The push rod of a sealant gun carries the thrust from a friction drive to the plunger, and has a cross handle at its rear end.

- Handle: a 9 mm bar with a 5 mm cross hole, countersunk at 90° to 7 mm on both sides. It must be fixed for good, with nothing standing out behind.
- Plunger end: an M8 nut 6.8 mm high, a 2.5 mm disc, a 1.6 mm plunger and a lock nut 9.2 mm high, in that order. The disc's rear face lies 456.2 mm ahead of the handle's axis.
- It slides in guides with 8.3 mm bores whose outer ends are 69 mm apart. Between them a hardened plate with an 8.2 mm hole bites it, 31 mm ahead of the rear end at the start of a stroke and 38 mm at its finish, pushing up to 20.3 mm off its axis. Between strokes a second plate, also with an 8.2 mm hole, holds the thrust: it bites the rod 2.3 mm behind the rear guide and bears on the frame 13 mm off the rod's axis.
- Thrust is 1,700 N, at times 3,000 N, with up to 356 mm free ahead of the guides.
- Damp sites; 50,000 a year.

Bending decides the material. The offset push puts 3,000 × 20.3 = 61 N·m into the rod. The guides on both sides share it, at worst 38/69 on one side, so 33.5 N·m over 50.3 mm³ gives about 670 MPa. The holding plate is harder on it: it bites outside the guides, so the rod there takes the whole 3,000 × 13 = 39 N·m, about 775 MPa, and the thrust itself adds 60 MPa, 835 MPa in all. I use bright 42CrMo4 bar, bought quenched and tempered to 33 HRC, so no heat treatment can warp it. At that hardness it yields near 900 MPa, so it holds, with little to spare. It is zinc plated.

At 8 mm, the 356 mm free length buckles at about 3,200 N between pinned ends, just above the greatest thrust, and the guides stiffen one end further.

The shank stays at bar size and only the ends are turned. The front takes an M8 thread 22.1 mm long: the whole stack plus 2 mm of rod beyond the lock nut. The plain nut stops at the thread's end. At the rear a 4.9 mm tenon passes through the handle. A 45° shoulder seats in the front countersink, and the tenon's end is riveted to 6 mm inside the rear one, 0.5 mm short of the bar's rearmost line. Left flat, the head would stand 0.5 mm proud of the round bar at its two sides, where a hand can catch it. So the riveting finishes with a punch hollowed to 4.5 mm radius, which lays those sides flush with the bar.

The part in FreeCAD (millimetres):

```python
"""Rod."""

import FreeCAD as App
import Part
from FreeCAD import Vector

PLAY = 0.1
ROD_D = 8
ROD_L = 476
BAR_D = 9
TENON_D, BAR_SINK, TENON_HEAD = 5, 7, 6  # a tenon, riveted into the crossbar's rear countersink
ROD_END = ROD_L - BAR_D / 2  # from the middle of the crossbar

SINK_Z, TENON_R = BAR_D / 2 - (BAR_SINK - TENON_D) / 2, (TENON_D - PLAY) / 2
ROD_HEAD = [(TENON_HEAD / 2, -SINK_Z - (TENON_HEAD - TENON_D) / 2), (TENON_R, PLAY / 2 - SINK_Z)]
ROD_SHOULDER = [(TENON_R, SINK_Z - PLAY / 2), (ROD_D / 2, SINK_Z + (ROD_D - TENON_D) / 2)]
ROD_TIP = [(ROD_D / 2, ROD_END - 1), (ROD_D / 2 - 1, ROD_END)]
corners = [(0, ROD_HEAD[0][1]), *ROD_HEAD, *ROD_SHOULDER, *ROD_TIP, (0, ROD_END)]

profile = Part.makePolygon([Vector(x, 0, z) for x, z in corners + corners[:1]])
body = Part.Face(profile).revolve(Vector(0, 0, 0), Vector(0, 0, 1), 360)

# the last punch, hollowed to the round of the crossbar, which lies along x, lays the head's sides flush
bar = Part.makeCylinder(BAR_D / 2, 2 * BAR_D, Vector(-BAR_D, 0, 0), Vector(1, 0, 0))
punch = Part.makeBox(2 * ROD_D, ROD_D, BAR_D, Vector(-ROD_D, -ROD_D / 2, -BAR_D)).cut(bar)
body = body.cut(punch)

result = body
Part.show(result)
```
